- Job: the moving half of a greased spherical bearing, fixed on a steel stud.
- Datum: the sphere's centre, with the stud along Z.
- Race: soft steel, spherical seat 23.89 mm, 12.2 mm wide. Coatings and press fits take up to 0.068 mm of the play, and some must remain.
- Stud: 12.716 mm journal (h5), pressed in. On one side a 14.5 mm collar with an R0.3 fillet in its corner must sit flat. On the other the stud's end is riveted over the ball, up to 13.9 mm across.
- Loads: 7.5 kN radial and 2.9 kN along Z, with constant small swings.
- Rain, mud and grit reach the surface.
- 20,000 a year.

Grit and constant small swings call for a hard, smooth surface, so the ball is 100Cr6 bearing steel, hardened to about 60 HRC, ground and chrome plated against rust. It is turned and bored soft, as hardened steel is slow to cut.

A 23.8 mm sphere leaves 0.09 mm in the seat before coatings and presses, and at least 0.022 after. Two flats, 15.9 mm apart, are each 17.7 mm across: enough for the whole collar, and 1.85 mm proud of the race.

The bore is 12.7 mm, held to H5. That keeps the press between 0 and 0.016 mm, because a hard ring should not be stretched much; collar and rivet do the holding. A 0.4 mm chamfer at each end clears the collar's R0.3 fillet by about 0.1 mm, so the flat itself takes the load. At the other end it gives the riveted metal room to spread.

The part in OpenSCAD (millimetres):

```openscad
// Ball.

$fn = 96;

BALL_D = 23.8;
BALL_W = 15.9;
BALL_BORE = 12.7;
BALL_CHAMFER = 0.4;

// Half section between the bore and the flat ends, with chamfered bore edges
module band_profile() {
    r = BALL_BORE / 2;
    h = BALL_W / 2;
    polygon([
        [r, -h + BALL_CHAMFER],
        [r + BALL_CHAMFER, -h],
        [BALL_D, -h],
        [BALL_D, h],
        [r + BALL_CHAMFER, h],
        [r, h - BALL_CHAMFER]
    ]);
}

module ball() {
    rotate_extrude()
        intersection() {
            circle(d = BALL_D);
            band_profile();
        }
}

ball();
```
